In a drone's outrunner motor, this piece joins the spinning magnet can to the shaft and gives the propeller its seat, at up to 10,000 rpm and 0.16 N m, outdoors and with hot windings right below it. With the shaft's shoulder as datum, the shaft has a 7.02 mm seat above it, the propeller's 16.2 mm hub sits 4.5 mm up, and the can, 35 mm outside and 32.6 mm inside, has its upper rim 4 mm down and the tops of its magnets 7.5 mm down; the stationary windings reach to 5.5 mm below the datum and the 12 mm bearing tube to 1.5 mm below. We need 40,000 a year.

Run-out shakes the whole craft at 10,000 rpm, so the shaft's bore and the can's spigot must share one axis. Both are turned in a single chucking from 6061 bar. A casting would need the same cuts afterwards.

The 7 mm bore is a press fit on the shaft, and an M2 grub screw backs it up. The spigot, 32.56 mm across and 3 mm long, centres the can for bonding. Between them a cone about 2.5 mm thick rises from rim to hub and clears the windings.

Six milled windows let air through to the copper and leave spokes 3 mm wide. At the spokes' inner end, 8 mm from the axis, the torque is 20 N, or 3.3 N a spoke. Over their 6.6 mm length that bends them with about 6 MPa, so the windows cost no useful strength. Their corners have a 1.6 mm radius for the cutter.

CAD program (build123d, mm):

```python
"""Motor bell. The shaft's shoulder, the datum, is at z = 29."""

import math
from build123d import *

MOTOR_D = 35
CAN_Z = (8, 25)
CAN_WALL = 1.2
BELL_RIM, BELL_CONE, BELL_TOP, BELL_HUB, BELL_SEAT, BELL_UNDER = 26, 32, 33.5, 13, 7, 29
SPOKES, SPOKE, WINDOW_R = 6, 3, (8, 14.6)
GRUB_Z = 31


def tan(degrees):
    return math.tan(math.radians(degrees))


def post(at, d, start, end, draft=0.0, plane=Plane.XY):
    """A boss, pin or hole, d across at start, that narrows by the draft on its way to end."""
    base = Plane(plane.from_local_coords((*at, start)), x_dir=plane.x_dir, z_dir=plane.z_dir * math.copysign(1, end - start))
    length = abs(end - start)
    if not draft:
        return Solid.make_cylinder(d / 2, length, base)
    return Solid.make_cone(d / 2, d / 2 - length * tan(draft), length, base)


SIDE = Plane.YZ  # y, z; depth along x
BELL_SPIGOT = MOTOR_D / 2 - CAN_WALL - 0.02
BELL_OUTSIDE = [(BELL_HUB / 2, BELL_TOP), (BELL_HUB / 2, BELL_CONE), (MOTOR_D / 2 - 1.7, BELL_RIM + 0.3), (MOTOR_D / 2, BELL_RIM - 0.3), (MOTOR_D / 2, CAN_Z[1])]
BELL_INSIDE = [(15, CAN_Z[1] - 3), (15, CAN_Z[1] - 1), (6.5, BELL_UNDER), (BELL_SEAT / 2, BELL_UNDER)]
WINDOW_CORNER = 1.6


def bell_window():
    """One window between two spokes, about the x axis."""
    half = 180 / SPOKES
    with BuildSketch() as window:
        apex = SPOKE / 2 / math.sin(math.radians(half))
        Polygon((apex, 0), (apex + 20, -20 * tan(half)), (apex + 20, 20 * tan(half)), align=None)
        Circle(WINDOW_R[1], mode=Mode.INTERSECT)
        Circle(WINDOW_R[0], mode=Mode.SUBTRACT)
        fillet(window.vertices(), WINDOW_CORNER)
    return window.sketch


window = bell_window()
with BuildPart() as bell:
    with BuildSketch(Plane.XZ):
        Polygon((BELL_SEAT / 2, BELL_TOP), *BELL_OUTSIDE, (BELL_SPIGOT, CAN_Z[1]), (BELL_SPIGOT, CAN_Z[1] - 3), *BELL_INSIDE, align=None)
    revolve(axis=Axis.Z)
    for k in range(SPOKES):
        extrude(Location((0, 0, CAN_Z[1] - 1), (0, 0, k * 360 / SPOKES)) * window, amount=12, dir=(0, 0, 1), mode=Mode.SUBTRACT)
    add(post((0, GRUB_Z), 2, 0, 10, plane=SIDE), mode=Mode.SUBTRACT)  # M2 grub screw

result = bell.part
```
